A soft wrist band carries a powered rehabilitation glove. Its lower edge, toward the elbow, is cut neoprene and gets pulled each time the glove goes on. This part finishes and steadies that edge.

- Band outside, seen along the arm: a flat palm side 27 mm long, a side arc of R20 through 135° at each end, and a back arc of R39.1 through 90°.
- The band is open on the palm side: a 2 mm gap, centred 6 mm from the middle of the flat. The gap must stay free.
- A closing flap lies on the band's outside from 7 mm above the lower edge; stay below it.
- The inside of the band lies on skin: add nothing there.
- Sewn on; sweat and frequent bending.
- 20,000 a year.

A woven tape does this with the least bulk. It is 6 mm wide and 0.5 mm thick, and lies flush with the band's lower edge. That leaves 1 mm to the closing flap, so the flap beds on the band and not on a step.

The tape lies on the outside face only. Folding it round the edge would put a ridge against the skin.

It is polyester, comes off the reel in its final width and only needs cutting to length, with a hot knife, so that its ends don't fray at the gap. Round the band's outside the middle of the tape measures 184 mm; less the 2 mm gap, the blank is about 182 mm long. It needs no shaping, as it bends round the R20 sides the flat way. But the band is sewn flat, and its middle layer is then only about 174 mm long: it is stretched evenly by 8 mm under the needle, or the tape would pucker or run past the gap. Both ends stop at the gap, and the band opens as before.

The model, in FreeCAD:

```python
"""Band binding."""

import math
import FreeCAD as App
import Part
from FreeCAD import Vector

CLOTH = 2  # faced neoprene
BAND_H, BAND_SIDE_R, BAND_SPREAD = 80, 20, 13.5  # three arcs and a flat palm side: each centre lies BAND_SPREAD from the middle
BAND_BACK_R = BAND_SIDE_R + BAND_SPREAD * math.sqrt(2)
BAND_GAP = 2
GAP_X = -6
BINDING_W, BINDING_T = 6, 0.5  # tape along the band's lower edge


def wrist_oval(less=0):
    e, r = BAND_SPREAD, BAND_SIDE_R - less
    x, y = e + r / math.sqrt(2), -r / math.sqrt(2)
    oval = [
        Part.LineSegment(Vector(-e, r, 0), Vector(e, r, 0)),
        Part.Arc(Vector(e, r, 0), Vector(e + r, 0, 0), Vector(x, y, 0)),
        Part.Arc(Vector(x, y, 0), Vector(0, e - BAND_BACK_R + less, 0), Vector(-x, y, 0)),
        Part.Arc(Vector(-x, y, 0), Vector(-e - r, 0, 0), Vector(-e, r, 0)),
    ]
    return Part.Face(Part.Wire([curve.toShape() for curve in oval]))


def palm_gap():
    corner = Vector(GAP_X - BAND_GAP / 2, BAND_SIDE_R - 2 * CLOTH, -BAND_H - 1)
    return Part.makeBox(BAND_GAP, 4 * CLOTH, 2 * BAND_H + 2, corner)


height = Vector(0, 0, BINDING_W)
outside = wrist_oval(-BINDING_T).extrude(height)
inside = wrist_oval().extrude(height)
panel = outside.cut(inside).cut(palm_gap())

result = panel
Part.show(result)
```
